A flight camera 20 mm wide hangs between two metal side frames of a quadcopter and has to be shielded from their vibration, one pad on each side, 2,000 a year. The frames' inner faces are 22 mm apart, and each has a 2 mm thick web, flush with that face, with a window whose corners, measured rearward and up from the camera's lower screw, are (−2.8, 10.9), (−2.9, 3.4), (−4.1, −2.3), (1.8, −4.9), (3.6, 0), (8.2, 2.3) and (5.3, 8.1) mm, rounded by 3 to 8 mm. The camera has M1.6 or M2 screws, 6 mm apart where there are two a side, and must be set by hand between 10° and 40° upward and stay there in flight. A floor plate lies 10.4 mm below the lower screw.

A soft grommet needs no fastener of its own, so the pad is compression moulded in silicone and buttoned into the window. The lips are soft enough to strip out of the mould.

On the inside there is 1 mm between the web and a 20 mm camera, and the inner lip fills it. The outer lip is as thick, so one pad fits either side. Both lips stand 0.8 mm over the window's edge. The waist is 0.1 mm larger than the window all round, and each lip bites 0.1 mm into the web's thickness, so the pad can't rattle.

A 2 mm hole takes the lower screw. Above it a 2 mm slot, curved at 6 mm radius, runs from 10° to 40° behind the vertical, so its ends limit the tilt of a camera with two screws a side. A camera with a single screw a side takes the slot's front end, 16.3 mm above the floor plate: at 40° a body 20 mm high that reaches 10 mm behind its screw needs 14.1 mm, so in the lower hole it would strike the plate. No stop limits its tilt. A camera with two screws a side, spaced evenly about the middle of a body 20 mm high, has 7 mm of body below the lower one. With 7 mm behind the screws it needs 9.9 mm of the 10.4 mm at 40°; with 10 mm behind them it needs 11.8 mm and would strike the plate, so such a camera must reach no more than 7 mm behind its screws. Friction under the screw heads holds the angle. The outer rims are rounded by 0.4 mm, which helps the lips through the window.

CAD program (FreeCAD, mm):

```python
"""Camera pad, in side view: x runs rearward, y up, and z outward from the inner face of the left side frame's web.
The camera's lower screw is at CAMERA_PIVOT, not at the origin."""

import FreeCAD as App
import Part
from FreeCAD import Vector
import math

CAMERA_LIP = 1
CHEEK_T = 6.5
WEB_T = 2
PAD_WAIST = [(-78.8, 27.3, 3.2), (-78.9, 19.8, 8), (-80.1, 14.1, 3.2), (-74.2, 11.5, 3.2), (-72.4, 16.4, 4), (-67.8, 18.7, 3.1), (-70.7, 24.5, 4)]
CAMERA_PIVOT, CAMERA_SCREWS, CAMERA_TILT = (-76, 16.4), 6, (10, 40)  # the slot lets the camera look up by these angles
PAD_LIP, PAD_EDGE_R = 0.8, 0.4
PAD_SQUEEZE = 0.1  # the web squeezes the waist and each lip
CAMERA_SCREW = 2  # M1.6 or M2 camera screws

Z = Vector(0, 0, 1)


def grown(corners, by, z=0):
    """The face through anticlockwise corners (x, y, radius), made larger all round, at height z."""
    points = [Vector(x, y, z) for x, y, _ in corners]
    ways = [(b - a).normalize() for a, b in zip(points, points[1:] + points[:1])]
    arcs = []
    for point, (_, _, r), before, after in zip(points, corners, ways[-1:] + ways, ways):
        corner = point + (before + after).cross(Z) * (by / (1 + before.dot(after)))
        turn = math.atan2(before.cross(after).z, before.dot(after))
        radius = r + math.copysign(by, turn)
        setback = radius * math.tan(abs(turn) / 2)
        inward = (after - before).normalize()
        middle = corner + inward * (radius / math.cos(turn / 2) - radius)
        arcs.append((corner - before * setback, middle, corner + after * setback))
    edges = []
    for arc, following in zip(arcs, arcs[1:] + arcs[:1]):
        edges.append(Part.Arc(*arc).toShape())
        edges.append(Part.LineSegment(arc[2], following[0]).toShape())
    return Part.Face(Part.Wire(edges))


def arc_slot(centre, radius, start, end, width, z):
    """The face of a slot along an arc, from angle start to angle end, at height z."""
    r = width / 2
    first, last = [
        centre + Vector(radius * math.cos(math.radians(a)), radius * math.sin(math.radians(a)), 0)
        for a in (start, end)
    ]
    edges = [
        Part.makeCircle(radius + r, centre, Z, start, end),
        Part.makeCircle(r, last, Z, end, end + 180),
        Part.makeCircle(radius - r, centre, Z, start, end),
        Part.makeCircle(r, first, Z, start + 180, start + 360),
    ]
    return Part.Face(Part.Wire(edges)).translated(Vector(0, 0, z))


def make_camera_pad():
    """A grommet: its waist sits in the web of the side frame (the cheek), a lip on each side."""
    low, high = CAMERA_TILT
    lip = Vector(0, 0, CAMERA_LIP + PAD_SQUEEZE)
    inner = grown(PAD_WAIST, PAD_LIP, -CAMERA_LIP).extrude(lip)
    waist = grown(PAD_WAIST, PAD_SQUEEZE).extrude(Vector(0, 0, WEB_T))
    outer = grown(PAD_WAIST, PAD_LIP, WEB_T - PAD_SQUEEZE).extrude(lip)
    pad = waist.multiFuse([inner, outer]).removeSplitter()

    rims = [
        e for e in pad.Edges
        if min(abs(e.CenterOfMass.z + CAMERA_LIP), abs(e.CenterOfMass.z - WEB_T - CAMERA_LIP)) < 1e-4
    ]
    pad = pad.makeFillet(PAD_EDGE_R, rims)

    pivot = Vector(*CAMERA_PIVOT, 0)
    hole = Part.makeCylinder(CAMERA_SCREW / 2, 2 * CHEEK_T, pivot - Z * CHEEK_T)
    slot = arc_slot(pivot, CAMERA_SCREWS, 90 - high, 90 - low, CAMERA_SCREW, -CHEEK_T)
    return pad.cut(hole).cut(slot.extrude(Vector(0, 0, 2 * CHEEK_T)))


result = make_camera_pad()
Part.show(result)
```
